- A slide under a drone's battery pack, two to a pack, 480 a year in all.
- Datum: the top plane of the battery frame, x = 0 at its middle.
- The runner lies along x on four aluminium cross rails, each 30 mm wide, centred at x = ±268 and ±363. Each has a tapped M4 hole on the runner's centre line.
- The frame ends at x = ±378; the runner must not stick out.
- The pack is a stiff box 600 long and 104.5 mm high, 16.5 kg, and rests centred on x = 0. It slides in lengthwise by hand, at each flight.
- A plate 114 mm above the rails is the ceiling. A foam cushion over the pack needs 5 to 6 mm of that height.
- Landing load: 3 g.
- Grit and water, -10 to 40 °C.

Height comes first: 114 - 104.5 - 5.5 leaves 4 mm for the runner. The pack is stiff and, once in, spans the inner rails, so the strip isn't a beam then; it is only squeezed where it crosses them. At 3 g that is 486 N on four patches of 20 x 30 mm, 0.2 MPa, or 0.3 MPa on what a slot leaves of its patch.

On the way in it is a beam. Once the pack's middle has passed the first inner rail, its front end weighs on the two strips, with 15 to 25 N on each as it nears the other rail. If no hand holds the pack level they sag by up to some 17 mm, at about 25 MPa, which acetal bears, and lead the front up onto that rail.

Acetal slides well dry, takes up little water and doesn't scratch the pack. It comes as strip, so I saw it to 20 x 4 x 752 mm, which stops short of the frame by 1 mm at +x and by 3 mm at -x.

Four countersunk M4 screws hold it, one into each rail. Their heads lie 0.7 mm below the surface, and 0.5 mm in the two slots, so the pack never touches them, even after some wear. About 1 mm of plastic is left below the countersink.

Countersunk heads in four round holes would leave no play for growth. From 20 to 40 °C acetal outgrows aluminium by 0.9 mm over the 536 mm between the inner screws. So thin a strip buckles after 2 or 3 degrees, so an empty runner would bow by some 14 mm on a hot day, down or up into the pack's way.

So only the holes at x = 268 and 363 are round. Those at x = -268 and -363 are countersunk slots, 6 mm longer than the holes, with 3 mm of play each way. The outer one needs 1.1 mm at 40 °C, another 1.6 mm if the strip is ever soaked through and swells by some 0.25%, and 1.6 mm the other way at -10 °C. The screws in the slots are turned in until they seat and then back by a quarter turn, so that they don't grip the strip; their nylon patches keep them there. All the growth goes to that end, up to 2.7 mm, which is why it stops 3 mm short of the frame. Between the round holes, 95 mm apart, the strip would buckle only at 0.6% of growth, and heat and water together give 0.4%.

So with clean slots the runner stays flat on a hot day. Whether it still slides when grit has packed them has to be tried.

CAD program (CadQuery, mm):

```python
"""Battery runner."""

import cadquery as cq

RING_X = 378
RING_W = 30
POST_X = 225
POST_W = 50
GUSSET_T = 3
BEARER_X = POST_X + POST_W / 2 + GUSSET_T + RING_W / 2
RUNNER_W = 20
RUNNER_T = 4
RUNNER_SINK = 0.7
RUNNER_SLOT, RUNNER_ROOM = 6, 2  # acetal outgrows the frame: the holes at -x are longer, and that end is shorter
CLEAR = {3: 3.4, 4: 4.5, 5: 5.5, 6: 6.6, 8: 9, 10: 11}
SINK = 2.24  # head of an ISO 10642 screw, in diameters


def long_mouth(x, d, lead, more):
    """The 90 degree mouth of a hole down from the top at x, longer by more along x."""
    wide = d + 2 * lead
    return (
        cq.Workplane("XY", origin=(x, 0, RUNNER_T - lead))
        .slot2D(d + more, d)
        .workplane(offset=lead)
        .slot2D(wide + more, wide)
        .loft(ruled=True)
    )


RUNNER_XS = [BEARER_X, RING_X - RING_W / 2]
MOUTH = (SINK * 4 - CLEAR[4]) / 2 + RUNNER_SINK

runner = (
    cq.Workplane("XY", origin=(1 + RUNNER_ROOM - RING_X, 0, 0))
    .box(2 * RING_X - 2 - RUNNER_ROOM, RUNNER_W, RUNNER_T, centered=(False, True, False))
    .faces(">Z")
    .workplane(origin=(0, 0, RUNNER_T))
    .pushPoints([(x, 0) for x in RUNNER_XS])
    .cskHole(CLEAR[4], CLEAR[4] + 2 * MOUTH, 90)
)

# these screws are backed off a quarter turn, so that the strip can slide
runner = (
    runner.faces(">Z")
    .workplane(origin=(0, 0, RUNNER_T))
    .pushPoints([(-x, 0) for x in RUNNER_XS])
    .slot2D(CLEAR[4] + RUNNER_SLOT, CLEAR[4])
    .cutThruAll()
)
for x in RUNNER_XS:
    runner = runner.cut(long_mouth(-x, CLEAR[4], MOUTH, RUNNER_SLOT))

result = runner
```
